We need 30 cross frames a year for an underwater crawler, three in each. Sea water. Origin on the pressure tube's axis, y up, mm; positions are x/y.

The bare Ø192 tube must slide out for service. Eight M4 rods pass at radius 105, from 22.5°.

Neighbours screw on:
- two top blocks, pulled together across x = 0: M4 ±26.5/104, ±38/104
- wheel blocks: M5 ±188/−70, ±188/−131, ±121/−84, ±112/−131; dowels Ø4, 4 deep, ±188/−82, ±188/−107, ±116/−96, ±116/−118
- beams: M4 ±68/−130, ±78/−130
- spring guides: M4 ±100/−106, ±100/−118
- pivots: M5 ±143/−122, ±161/−122
- sensor: M3 ±139/−134, ±157/−134

Cables need 120 × 18 around 0/−113, Ø10 at 0/−142 with its gland, 21 across the corners, which comes up from below, and Ø5 at ±150.5/−58.5 and ±157/−52.

Each beam pulls down 60 N at x ±73; wheels carry it at x ±223. Stay within x ±198 and above y −140.

The tube must be gripped yet slide out, so the plate ends in a hoop, 18.3 mm wide, with a 2.5 mm slit at the top. When the top blocks are drawn together, the bore can shrink by up to 2.5 / π = 0.8 mm. A bore of Ø192, like the tube, would leave no play to slide in, so it is Ø192.4; the slit closes by 0.4 · π = 1.3 mm before the hoop grips. The crawler's front plate grips the same tube, so I ask its designer for a bore of Ø192.4 too.

Acetal does not corrode, insulates the tube and does not scratch it. At 30 a year I rout it from 6 mm sheet in one set-up. The slit comes last, so that the hoop stays stiff while it is cut.

The weakest place is under the tube, where the 124 × 20 cable slot and the notch for the thick cable leave two strips, the upper one 6.8 × 6 mm and the lower one 7 × 6 mm. The moment there is 60 · (223 − 73) = 9 N m. Over the 26.9 mm between the strips that is 335 N, or 335 / (6.8 · 6) = 8 MPa in the upper one, which acetal carries easily.

Ø38 windows pass the side cables. Dowel holes are 3.9 mm for a press fit and stop 4 mm deep. The hoop also has four spare Ø4 holes.

CAD program (build123d, mm):

```python
"""Cross plate."""

import math
from build123d import *

DOWN = (0, 0, -1)
SIDES = (1, -1)
CLEARANCE = {2: 2.4, 3: 3.4, 4: 4.5, 5: 5.5, 6: 6.6}  # ISO 273, medium
PRESS_IN_PLASTIC = 0.1
AXIS_Z = 204  # main housing above the hull
PLATE_T = 6
PLATE_HALF, PLATE_LOW, SHOULDER_Z, TOP_Z = 194, 66, 193, 318
HOOP_R, SHOULDER_R, ARMPIT_R, LUG_FILLET = 114.5, 28, 26, 8
LUG_HALF, SLIT = 53, 2.5
WINDOW_D, WINDOW_X, WINDOW_Z = 38, 150.5, 141
SPARE_D, SPARE_R, SPARE_ANGLES = 4, 107, (0, 37, 143, 180)  # free holes in the hoops
CABLE_SLOT_W, CABLE_SLOT_H, CABLE_SLOT_Z, CABLE_NOTCH_R = 124, 20, 91, 12
LUG_SCREW_X, LUG_SCREW_Z = (26.5, 38), 308
OUTER_SCREWS = ((188, 134), (188, 73))  # x, z: these hold an axle block
INNER_SCREWS = ((121, 120), (112, 73))  # and these a saddle
OUTER_DOWELS, INNER_DOWELS = ((188, 122), (188, 97)), ((116, 108), (116, 86))  # x, z: these line up axle block and saddle, and take the wheel's load
FRAME_DOWEL_D = 4
FRAME_DOWEL_IN = 4
TUBE_D = 192
TUBE_PLAY = 0.4  # the tube slides in the open hoop; the slit takes this up
TIE_CIRCLE = 210
TIE_COUNT = 8
HULL_GAP = 14  # between the tyres, a bilge of radius 2 m rises 12.5
SHROUD_H = 35
SHROUD_ROOF = 6
HOUSING_Z = HULL_GAP + SHROUD_H - SHROUD_ROOF
HOUSING_GLAND_Z = 19
BEARER_X = 73
BEARER_H = 16
BEARER_SCREW_OFF = 5
ARM_X = 152
FORK_SCREW_OFF = 9
FORK_SCREW_Z = 82
GUIDE_X = 100
GUIDE_SCREW_Z = (86, 98)
SENSOR_X = -148
SENSOR_CLAMP_T = 8
SENSOR_SCREW_X = 9


def polar(radius, angle):
    return radius * math.cos(math.radians(angle)), radius * math.sin(math.radians(angle))


def circle_of(radius, count, start=0):
    return [polar(radius, start + k * 360 / count) for k in range(count)]


def plain(at, along, d, depth, **more):
    return dict(at=at, along=along, d=d, depth=depth, **more)


def drill(holes):
    """Sinks the holes into the part that is being built."""
    start = (Align.CENTER, Align.CENTER, Align.MIN)
    for hole in holes:
        with Locations(Plane(hole["at"], z_dir=hole["along"])):
            Cylinder(hole.get("ream", hole["d"]) / 2, hole["depth"], align=start, mode=Mode.SUBTRACT)
            if "tap" in hole:
                Cylinder(hole["tap"] / 2, hole["tap_depth"], align=start, mode=Mode.SUBTRACT)
            if "countersink" in hole:
                Cone(hole["countersink"] / 2, 0, hole["countersink"] / 2, align=start, mode=Mode.SUBTRACT)
            if "lead_in" in hole:
                Cone(hole["lead_in"] / 2, 0, hole["lead_in"] / 2 / math.tan(math.radians(30)), align=start, mode=Mode.SUBTRACT)


def near(shapes, *points):
    return [shapes.sort_by_distance((*point, 0)[:3])[0] for point in points]


TIE_POINTS = circle_of(TIE_CIRCLE / 2, TIE_COUNT, 180 / TIE_COUNT)
SUCTION_CABLE_Z = HOUSING_Z + HOUSING_GLAND_Z


def plate_holes(d, points):
    return [plain((x, z - AXIS_Z, PLATE_T), DOWN, d, PLATE_T) for x, z in points]


def both_sides(points):
    return [(side * x, z) for side in SIDES for x, z in points]


LUG_SCREWS = both_sides([(x, LUG_SCREW_Z) for x in LUG_SCREW_X])
BLOCK_SCREWS = both_sides(OUTER_SCREWS + INNER_SCREWS)
BEARER_SCREWS = both_sides([(BEARER_X + side * BEARER_SCREW_OFF, PLATE_LOW + BEARER_H / 2) for side in SIDES])
BLOCK_DOWELS = both_sides(OUTER_DOWELS + INNER_DOWELS)
GUIDE_SCREWS = both_sides([(GUIDE_X, z) for z in GUIDE_SCREW_Z])
FORK_SCREWS = both_sides([(ARM_X + side * FORK_SCREW_OFF, FORK_SCREW_Z) for side in SIDES])
SENSOR_SCREWS = [(-SENSOR_X + side * SENSOR_SCREW_X, PLATE_LOW + SENSOR_CLAMP_T / 2) for side in SIDES]
PLATE_HOLES = (
    plate_holes(CLEARANCE[4], [(x, AXIS_Z + y) for x, y in TIE_POINTS] + LUG_SCREWS)
    + plate_holes(CLEARANCE[5], BLOCK_SCREWS)
    + plate_holes(SPARE_D, [(x, AXIS_Z + y) for x, y in (polar(SPARE_R, a) for a in SPARE_ANGLES)])
    + [plain((x, z - AXIS_Z, PLATE_T), DOWN, FRAME_DOWEL_D - PRESS_IN_PLASTIC, FRAME_DOWEL_IN, flat=True) for x, z in BLOCK_DOWELS]
)
CROSS_PLATE_HOLES = (
    PLATE_HOLES + plate_holes(CLEARANCE[4], BEARER_SCREWS + GUIDE_SCREWS) + plate_holes(CLEARANCE[5], FORK_SCREWS) + plate_holes(CLEARANCE[3], both_sides(SENSOR_SCREWS))
)


def plate_outline():
    """Shoulders, hoop and clamp lugs; the hoop is slit at the top, so that it can be drawn onto the tube."""
    low, shoulder, top = PLATE_LOW - AXIS_Z, SHOULDER_Z - AXIS_Z, TOP_Z - AXIS_Z
    with BuildSketch() as plate:
        Circle(HOOP_R)
        with Locations((0, (low + shoulder) / 2)):
            Rectangle(2 * PLATE_HALF, shoulder - low)
        Rectangle(2 * LUG_HALF, top, align=(Align.CENTER, Align.MIN))
        with Locations((0, top)):
            Rectangle(2 * LUG_HALF, HOOP_R, align=(Align.CENTER, Align.MIN), mode=Mode.SUBTRACT)
        fillet(near(plate.vertices(), *both_sides([(PLATE_HALF, shoulder)])), SHOULDER_R)
        fillet(near(plate.vertices(), *both_sides([(HOOP_R, shoulder)])), ARMPIT_R)
        fillet(near(plate.vertices(), *both_sides([(LUG_HALF, math.sqrt(HOOP_R**2 - LUG_HALF**2))])), LUG_FILLET)
        Circle((TUBE_D + TUBE_PLAY) / 2, mode=Mode.SUBTRACT)
        Rectangle(SLIT, HOOP_R, align=(Align.CENTER, Align.MIN), mode=Mode.SUBTRACT)
        with Locations(*both_sides([(WINDOW_X, WINDOW_Z - AXIS_Z)])):
            Circle(WINDOW_D / 2, mode=Mode.SUBTRACT)
    return plate.sketch


with BuildPart() as plate:
    extrude(plate_outline(), PLATE_T)
    with BuildSketch():
        with Locations((0, CABLE_SLOT_Z - AXIS_Z)):
            RectangleRounded(CABLE_SLOT_W, CABLE_SLOT_H, CABLE_SLOT_H / 4)
        with Locations((0, SUCTION_CABLE_Z - AXIS_Z)):
            Circle(CABLE_NOTCH_R)
    extrude(amount=PLATE_T, mode=Mode.SUBTRACT)
    drill(CROSS_PLATE_HOLES)

result = plate.part
```
